- Dark window in the front cover of a robot's base. An infrared camera and two sonars work through it, and cooling air enters.
- Datum: floor, centreline, and depth forward of the axis of the robot's spine, which stands 27 mm behind the middle of the base.
- Cover's recess: 1.5 mm deep, z 125 to the cover's top at 200.4, half width 137 below (corner radius 26) and 144 above. But for a 3.5 mm ledge at the sides and below, the cover is open behind it. The window goes on up to z 203, in front of a floor plate.
- Cover's skin, in plan a superellipse of exponent 6: half width 199.5 and depth 275.5 at z 117; 186.5 and 264.5 at z 213.
- Camera: looks 45 degrees up. Its lens face is centred at depth 258, z 142; lenses span x ±35.
- Sonars: 16 mm bodies at x ±80, z 166, with front faces 20 mm across at depth 252.
- Two 4.2 mm standoffs with M3 threads, x ±135, z 194, stand out 12 mm from brackets at depth 247 and end at depth 259.
- Fan: 40 mm, elsewhere in the base.
- 1,000 a year.

The camera needs infrared to pass and the inside to stay hidden, so the window is moulded in smoked polycarbonate, 2 mm thick, and bonded into the recess.

A camera looking up at 45 degrees through an upright pane would see it at a slant. I sink a field to depth 254 and let its sill slope at 45 degrees, square to the camera's axis. A polished patch 96 mm wide lies before the lenses.

Sound doesn't pass through a pane. The field has 43 upright grooves, 0.4 mm deep at 5 mm pitch, and in front of each sonar three of them go right through as 13 x 2 mm slots. They look like the rest. A 126 x 3 mm slot at z 135 lets air in.

The screw sockets are 4.5 mm holes over the standoffs. The screws should bottom on the metal and spare the polycarbonate, but as drawn they may not: socket and standoff both reach 12 mm from the bracket, so a socket moulded 0.1 mm too long is squeezed first. Before the mould is made, the sockets' feet must be cut back by 0.3 mm, to depth 247.3.

The model, in build123d:

```python
"""Sensor window."""

import functools
import math
from bisect import bisect
from itertools import accumulate
from build123d import *

SIDES = (-1, 1)
UP, DOWN, FORE, AFT, LEFT, RIGHT = (Vector(v) for v in [(0, 0, 1), (0, 0, -1), (0, -1, 0), (0, 1, 0), (-1, 0, 0), (1, 0, 0)])
BASE_ROWS = ((25, 204, 280, 226, 6), (68, 203, 279, 225, 6), (117, 201, 277, 223, 6), (155, 198, 274, 220, 6), (184, 194, 271, 217, 6), (213, 188, 266, 212, 6))
REBATE = 1.5
INLAY = 2
BOND = 0.1
DRAFT = 0.7
CLEAR = {2.5: 2.9, 2.9: 3.4, 3: 3.4, 3.5: 3.9, 4: 4.5, 5: 5.5, 6: 6.6, 8: 9}
COVER_INSET = 1.5
SLOT_Z = 203
WINDOW_HALF, WINDOW_Z, WINDOW_SCREW = 144, 125, (135, 194)
NICHE_Y, NICHE_HALF, NICHE_Z, PATCH_W, INLET = -254, 122, (151, 184), 96, (126, 3, 135)  # the window's sunk field; its sill falls at 45 degrees
FLUTES, FLUTE, FLUTE_PITCH = 43, (24, 2, 0.4), 5  # upright grooves across that field: length, width, depth
FRONT_SONARS = [(s * 16 * FLUTE_PITCH, 166) for s in SIDES]
THIN = 2
SENSOR_Y = -247
FAR = 300


def block(x0, x1, y0, y1, z0, z1):
    return Solid.make_box(x1 - x0, y1 - y0, z1 - z0, Plane((x0, y0, z0)))


def rod(d, start, way, length, draft=0):
    """A cylinder from start along way; with draft it widens by so many degrees a side."""
    plane = Plane(start, z_dir=way)
    if not draft:
        return Solid.make_cylinder(d / 2, length, plane)
    return Solid.make_cone(d / 2, d / 2 + length * math.tan(math.radians(draft)), length, plane)


def rounded(*points):
    """The face inside corners (x, y) or (x, y, radius)."""
    ends, edges = [], []
    for before, here, after in zip(points[-1:] + points, points, points[1:] + points[:1]):
        corner = Vector(here[:2])
        if len(here) < 3:
            ends.append((corner, corner))
            continue
        back, on = (Vector(before[:2]) - corner).normalized(), (Vector(after[:2]) - corner).normalized()
        half = math.radians(back.get_angle(on)) / 2
        reach = here[2] / math.tan(half)
        ends.append((corner + back * reach, corner + on * reach))
        edges.append(Edge.make_three_point_arc(ends[-1][0], corner + (back + on).normalized() * here[2] * (1 / math.sin(half) - 1), ends[-1][1]))
    edges += [Edge.make_line(a[1], b[0]) for a, b in zip(ends, ends[1:] + ends[:1]) if (a[1] - b[0]).length > 1e-6]
    face = Face(Wire(edges))
    return face if face.normal_at().Z > 0 else -face


def symmetric(*half):
    """The face whose right half has these corners."""
    return rounded(*half, *[(-p[0], *p[1:]) for p in reversed(half)])


def oblong(width, height, radius, x=0, y=0):
    return rounded(*[(x + sx * width / 2, y + sy * height / 2, radius) for sx, sy in ((1, -1), (1, 1), (-1, 1), (-1, -1))])


def grown(face, by):
    return Face(face.outer_wire().offset_2d(by, kind=Kind.INTERSECTION)) if by else face


def prism(face, plane=Plane.XZ, start=0, end=FAR):
    """The face laid on the plane and drawn along its normal; by default from the middle of the robot forward."""
    return Solid.extrude(plane.offset(start) * face, plane.z_dir * (end - start))


def layer(low, high):
    return block(-FAR, FAR, -FAR, FAR, low, high)


def cored(d, points, way, depth):
    """Moulded holes that narrow to d at their far end."""
    return [rod(d, Vector(point) + way * depth, -way, depth, DRAFT) for point in points]


def upright(points, y):
    return [Vector(x, y, z) for x, z in points]


def bow(half, depth, full, z=0.0, lean=0.0, spans=16):
    """Half of a superellipse, from +x to -x through y = depth."""
    turns = [k * math.pi / 400 for k in range(401)]
    rise = [abs(math.sin(t)) ** (2 / full) if 0 < k < 400 else 0 for k, t in enumerate(turns)]
    slant = lean * abs(depth)
    fine = [Vector((half - slant * r) * math.copysign(abs(math.cos(t)) ** (2 / full), math.cos(t)), depth * r, z) for t, r in zip(turns, rise)]
    run = [0, *accumulate((b - a).length for a, b in zip(fine, fine[1:]))]
    spots = [(bisect(run, s := run[-1] * k / spans) - 1, s) for k in range(1, spans)]
    points = [fine[0], *(fine[i] + (fine[i + 1] - fine[i]) * ((s - run[i]) / (run[i + 1] - run[i])) for i, s in spots), fine[-1]]
    ways = [Vector(-slant, way * depth, 0).normalized() * (run[-1] / spans) for way in (1, -1)]
    return Edge.make_spline(points, ways, parameters=list(range(spans + 1)), scale=False)


@functools.cache
def hull(rows, inset=0.0, lean=0.0):
    """The smooth body through the rows, or the one that lies inset under its surface."""
    sections = []
    for k, row in enumerate(rows):
        low, high = rows[max(k - 1, 0)], rows[min(k + 1, len(rows) - 1)]
        slopes = [(high[i] - low[i]) / (high[0] - low[0]) for i in (1, 2, 3)]
        shift = inset * slopes[0] / math.hypot(1, slopes[0])
        half, front, back = (size + slope * shift - inset * math.hypot(1, slope) for size, slope in zip(row[1:4], slopes))
        sections.append(Wire([bow(half, depth, row[4], row[0] + shift, lean) for depth in (-front, back)]))
    return Solid.make_loft(sections)


base = functools.partial(hull, BASE_ROWS)


def inlay(body, region, inset=0.0, thickness=INLAY):
    """The patch of skin that is bonded into a rebate."""
    under = inset + REBATE - BOND
    return (body(under - thickness) & region) - body(under)


def window_outline(grow=0):
    return grown(symmetric((WINDOW_HALF - 7, WINDOW_Z, 26), (WINDOW_HALF + 1, SLOT_Z + 12)), grow)


LIMITER_L = 14  # length of the standoffs on which the window's screws are to bottom
WINDOW_SEAT = SENSOR_Y + THIN - LIMITER_L
WINDOW_SCREWS = [(s * WINDOW_SCREW[0], WINDOW_SCREW[1]) for s in SIDES]
SILL = Plane((0, NICHE_Y, NICHE_Z[0]), x_dir=RIGHT, z_dir=FORE + UP)


def niche(grow):
    """The window's sunk field (grow 0), or the back of its wall (grow INLAY)."""
    low, high = NICHE_Z
    section = lambda deep: symmetric((NICHE_HALF + 1.2 * grow - 6 + deep * 0.55, low - 1.41 * grow - deep, 12 + deep / 2), (NICHE_HALF + 1.2 * grow + deep * 0.55, high + grow + deep / 12, 5 + grow))
    return Solid.make_loft([Plane.XZ.offset(deep - NICHE_Y) * section(deep).outer_wire() for deep in (-grow, 24)], ruled=True)


with BuildPart() as part:
    add(inlay(base, prism(window_outline()) & layer(0, SLOT_Z), COVER_INSET))
    add(niche(INLAY) & base(COVER_INSET + 0.4))
    add(niche(0), mode=Mode.SUBTRACT)
    add([rod(8.6, foot, FORE, 25, DRAFT) & base(COVER_INSET + 0.4) for foot in upright(WINDOW_SCREWS, SENSOR_Y)])
    add([rod(6.2, seat, FORE, 15, DRAFT) for seat in upright(WINDOW_SCREWS, WINDOW_SEAT)] + cored(CLEAR[4], upright(WINDOW_SCREWS, SENSOR_Y), FORE, SENSOR_Y - WINDOW_SEAT), mode=Mode.SUBTRACT)
    add(Solid.extrude(SILL.offset(-0.4) * symmetric((PATCH_W / 2, -18, 6), (PATCH_W / 2, -1, 1)), FORE * 2), mode=Mode.SUBTRACT)  # the polished patch before the camera
    with BuildSketch(Plane.XZ.offset(-NICHE_Y)):
        with Locations((0, sum(NICHE_Z) / 2)), GridLocations(FLUTE_PITCH, 0, FLUTES, 1):
            SlotOverall(*FLUTE[:2], rotation=90)
    extrude(amount=-FLUTE[2], mode=Mode.SUBTRACT)
    with BuildSketch(Plane.XZ):
        add(oblong(*INLET[:2], 1.2, y=INLET[2]))  # air inlet
        with Locations(*FRONT_SONARS), GridLocations(FLUTE_PITCH, 0, 3, 1):  # before a sonar three grooves go right through
            SlotOverall(13, FLUTE[1], rotation=90)
    extrude(amount=FAR, mode=Mode.SUBTRACT)

result = part.part
```
